Design the metal contact in each bay of a moulded terminal block. It joins a soldered winding lead to an M4 screw that clamps the customer's wire.

Datum: the screw's axis and the bay's floor.
- The bay is 9.6 mm wide between barriers. Its rear wall is 11.4 mm behind the axis; its floor ends 4 mm in front, and the barriers 9.3 mm in front.
- A keeper bridges the floor from 8.6 to 4.8 mm behind the axis. Its opening is 8.4 mm wide and 1.3 mm high.
- A channel 5.6 mm wide and 1.5 mm deep runs in the floor from the front to the axis, with a 4.6 mm well below it for the screw's tip.
- The lead, one or two 0.8 mm wires carrying up to 3.1 A, rises in front from 6 mm below the floor.

The screw is tightened to 1.5 N m, and may be lifted or pulled forward with 50 N. The contact goes in from the front, without fasteners. 80,000 a year.

The keeper's opening suggests 1.2 mm strip, 0.1 mm clear. I stamp the plate from C260 brass, which conducts, solders and forms a thread, and tin it.

- **Tongue:** 8 mm wide, under the keeper. Shoulders stop it going in too far. Barbs 8.8 mm across bite 0.2 mm into each side of the opening and keep the plate in until the screw is fitted. The 50 N forward pull is too much to trust to them: 50 / (2 x 0.2 x 1.2) = 104 N/mm², on plastic that they ploughed on the way in. The screw's tip takes it, against the wall of its well.
- **Lift:** 50 N acts 4.8 mm from the keeper, so the tongue sees 50 x 4.8 / (8 x 1.2² / 6) = 125 N/mm². The strip must not be annealed.
- **Thread:** 1.2 mm alone holds under two M4 turns. An extruded collar adds 1.3 mm and slides in along the channel.
- **Torque:** the body is 9.2 mm wide and turns against the barriers.
- **Tail:** bent down 60° in front, toward the lead. The wire hooks through a 2 mm eye before soldering. The webs beside it total 2 x 1.3 x 1.2 = 3.1 mm², or 1 A/mm².

CAD program (build123d, mm):

```python
"""Terminal plate."""

from math import radians, tan
from build123d import *

BAY_REAR = 9.6
SCREW_X = 21
KEEPER_X = 12.4
KEEPER_L = 3.8
KEEPER_W = 8.4
PLATE_T, PLATE_W, PLATE_R, PLATE_FLAT = 1.2, 9.2, 1, 4.5
THREAD, COLLAR_H = 4, 1.3  # extruded and tapped
TONGUE_END, TONGUE_W, SHOULDER = BAY_REAR + 0.2 - SCREW_X, KEEPER_W - 0.4, KEEPER_X + KEEPER_L + 0.1 - SCREW_X
BARB_X, BARB_L, BARB_W = KEEPER_X + 2.5 - SCREW_X, 2, KEEPER_W + 0.4  # the barbs cut into the keeper's posts
TAIL_W, TAIL_L, TAIL_ANGLE, EYE_AT, EYE_D = 4.6, 5.8, 60, 3.4, 2  # the lead is hooked through the tail's eye, then soldered
PLATE_HALF = [(TONGUE_END, TONGUE_W / 2), (BARB_X - BARB_L, TONGUE_W / 2), (BARB_X, BARB_W / 2), (BARB_X, TONGUE_W / 2), (SHOULDER, TONGUE_W / 2),
              (SHOULDER, PLATE_W / 2), (PLATE_FLAT - 0.5, PLATE_W / 2), (PLATE_FLAT - 0.5, TAIL_W / 2)]
TAIL = Pos(PLATE_FLAT, 0, -PLATE_R) * Rot(0, TAIL_ANGLE, 0) * Pos(0, 0, PLATE_R)  # its underside, from the end of the bend

middle, radius = PLATE_T / 2, PLATE_R + PLATE_T / 2
corner, tip = PLATE_FLAT + radius * tan(radians(TAIL_ANGLE / 2)), (TAIL * Pos(TAIL_L, 0, middle)).position
half = [*PLATE_HALF, (tip.X + PLATE_T, TAIL_W / 2)]
with BuildPart() as plate:
    with BuildSketch(Plane.XZ):
        with BuildLine():
            FilletPolyline((TONGUE_END, middle), (corner, middle), (tip.X, tip.Z), radius=radius)
        trace(line_width=PLATE_T)
    extrude(amount=PLATE_W / 2, both=True)
    with BuildSketch():
        Polygon(*[(x, -y) for x, y in half], *reversed(half), align=None)
    extrude(amount=2 * TAIL_L, both=True, mode=Mode.INTERSECT)
    with BuildSketch():
        Circle((THREAD + PLATE_T) / 2)
    extrude(amount=-COLLAR_H)
    Hole(THREAD / 2)
    with Locations(TAIL * Pos(EYE_AT, 0, middle)):
        Cylinder(EYE_D / 2, 2 * PLATE_T, mode=Mode.SUBTRACT)

result = plate.part
```
